- Pierces the top of a sack and carries it below a robot's gripper.
- Fixed to a 25 mm stainless shaft, which will be cross-drilled to suit and turns 84° between open and shut.
- A plate lies 22 to 34 mm below the shaft's axis. The hook passes through its slot, 16 mm wide, from 15 to 93 mm out from the axis.
- Open: nothing below the plate. Shut: at least 50 mm below it.
- It should follow its own hole and not tear the sack.
- Load: sacks of 50 kg at 1.5 g. If only four of the eight hooks bear, 184 N each.
- Flour and feed dust, so no rust.
- 2,400 a year.

To follow its own hole, the hook must be an arc about the shaft's axis. The bow therefore has an 85 mm radius centred on the shaft. The sack's weight then points nearly through the shaft and hardly turns it back. Shut, the bow reaches 90 mm below the axis, 56 mm under the plate.

The bow must also be long enough to keep to its hole. It pierces the sack under the plate 78 mm out from the axis. If it swept only 47°, with the leg 45° up when open, the bend and the leg would come down after it over the last 27° of the turn and drag the hole 35 mm inward, which can tear the sack. So the bow sweeps 67°, and the shaft is to be cross-drilled so that the leg stands 65° up when open and 19° down when shut. The bend still moves the hole from 78 to 75 mm, less than half the rod's thickness; try it on full sacks first. A leg 8° higher, with a bow as much longer, would spare the hole even that, but the outer hook would bar the way of the screw that joins the shaft's lever to its air cylinder.

The open hook rises 76 mm above the axis, but the underside of the gripper's upper plate is only 70 mm above it. That plate's designer is therefore asked for a slot over each hook, 16 mm wide and from 25 to 60 mm out from the axis. The hook enters it from 29 to 57 mm out.

It is bent from 10 mm stainless 304 rod, which passes the 16 mm slot with 3 mm each side. Even if 184 N acted square to the leg at the full radius, the rod would see 184 × 72.5 / 98 = 136 MPa at the shaft. The bend sees more. Shut, it stands 75 mm out from the line of the sack's weight, and its tight curve raises the stress on its inner side by a third: 184 × 75 / 98 × 1.33 = 187 MPa, to which the straight pull adds 2. Soft 304 begins to yield at 190 MPa, but only the skin comes near that. To bend the hook open takes 190 × 167 = 31,700 N mm, 2.3 times the 184 × 75 = 13,800 N mm that it bears.

A straight leg passes through the shaft. A 15 mm bend joins it to the bow, which sweeps 67° and ends in a short straight tip.

Both ends are coned by 4.5 mm. One pierces; the other leaves a groove for the weld at the far side of the shaft.

CAD program (FreeCAD, mm):

```python
"""Hook. The shaft's axis is Z and y points up. The leg is drawn level; it stands 65 degrees up when open and 19 down when shut."""

import math
import FreeCAD as App
import Part
from FreeCAD import Vector


def polar(radius, angle, centre=(0, 0)):
    return Vector(centre[0] + radius * math.cos(math.radians(angle)), centre[1] + radius * math.sin(math.radians(angle)), 0)


HOOK_RADIUS = 85
HOOK_D = 10
HOOK_BEND = 15
HOOK_SWEEP = 67
HOOK_KNEE = math.degrees(math.asin(HOOK_BEND / (HOOK_RADIUS - HOOK_BEND)))
HOOK_LEG, HOOK_TAIL, HOOK_POINT = polar(HOOK_RADIUS - HOOK_BEND, HOOK_KNEE).x, 13, 4.5

tail = Vector(-HOOK_TAIL, 0, 0)
leg_end = Vector(HOOK_LEG, 0, 0)
knee_centre = (HOOK_LEG, -HOOK_BEND)
knee_mid = polar(HOOK_BEND, (90 - HOOK_KNEE) / 2, knee_centre)
knee_end = polar(HOOK_RADIUS, -HOOK_KNEE)
bow_mid = polar(HOOK_RADIUS, -HOOK_KNEE - HOOK_SWEEP / 2)
bow_end = polar(HOOK_RADIUS, -HOOK_KNEE - HOOK_SWEEP)
tip = polar(HOOK_D, -HOOK_KNEE - HOOK_SWEEP - 90, bow_end)

leg = Part.LineSegment(tail, leg_end)
knee = Part.Arc(leg_end, knee_mid, knee_end)
bow = Part.Arc(knee_end, bow_mid, bow_end)
point = Part.LineSegment(bow_end, tip)
path = Part.Wire([c.toShape() for c in (leg, knee, bow, point)])

profile = Part.Wire([Part.makeCircle(HOOK_D / 2, tail, Vector(1, 0, 0))])
hook = path.makePipeShell([profile], True, False)

ends = [e for f in hook.Faces if isinstance(f.Surface, Part.Plane) for e in f.Edges]
result = hook.makeChamfer(HOOK_POINT, ends)
Part.show(result)
```
